Under a rotary parts feeder, a hollow direct-drive motor has to stand 100 mm above the base plate, square and on centre. Please design what holds it up.

The motor weighs 7 kg and gives 60 N m at peak, reversing at every stop. It has a flange 180 mm across and 12 thick, with four M8 clearance holes on a 160 mm circle. A pilot of 139.95 mm sticks down 4 mm. The base plate is 15 mm thick, with four countersunk M8 holes on the same circle, screwed from below. A fixed post 20 mm across runs up the axis and through the motor. An amplifier stands beside it, its nearest corner 102 mm from the axis.

Sixty feeders a year, indoors.

Four separate pillars would each have to be the same length, and none could centre the motor. A single ring does both and leaves the middle free for the post. It is turned from 6061 aluminium tube, 180 mm outside to match the motor's flange, which also clears the amplifier by 12 mm.

The bore is 136 mm. At the top it opens to 140 for 6 mm, which centres the pilot and leaves 2 mm under it. The two end faces are 100 mm apart and carry the squareness.

The wall of 22 mm comes from the screws. M8 threads on the 160 mm circle keep 6 mm of metal outside them, and at least 6 inside. They are 18 mm deep at both ends. Torque is no concern: 60 N m at 80 mm is 188 N for each of four screws.

The part in CadQuery (millimetres):

```python
"""Motor stand."""

import cadquery as cq

PITCH = {3: 0.5, 4: 0.7, 5: 0.8, 6: 1, 8: 1.25, 16: 2}
TAP_DRILL = {3: 2.5, 4: 3.3, 5: 4.2, 6: 5, 8: 6.8, 16: 14}
LEAD_IN = 0.5
MOTOR_STAND_D = 180
MOTOR_STAND_BORE = 140
MOTOR_STAND_H = 100


def tapped(work, m, depth):
    return work.cboreHole(TAP_DRILL[m], m, depth, depth + 3 * PITCH[m])


stand = (
    cq.Workplane("XY")
    .circle(MOTOR_STAND_D / 2)
    .extrude(MOTOR_STAND_H)
    .edges("%CIRCLE")
    .chamfer(1)
    .faces(">Z")
    .workplane(origin=(0, 0, MOTOR_STAND_H))
    .cboreHole(MOTOR_STAND_BORE - 4, MOTOR_STAND_BORE, 6)
    .faces(">Z")
    .edges(cq.selectors.RadiusNthSelector(0))
    .chamfer(LEAD_IN)
)

for face, z in (("<Z", 0), (">Z", MOTOR_STAND_H)):
    bolts = (
        stand.faces(face)
        .workplane(origin=(0, 0, z))
        .polarArray((MOTOR_STAND_D + MOTOR_STAND_BORE) / 4, 45, 360, 4)
    )
    stand = tapped(bolts, 8, 18)

result = stand
```
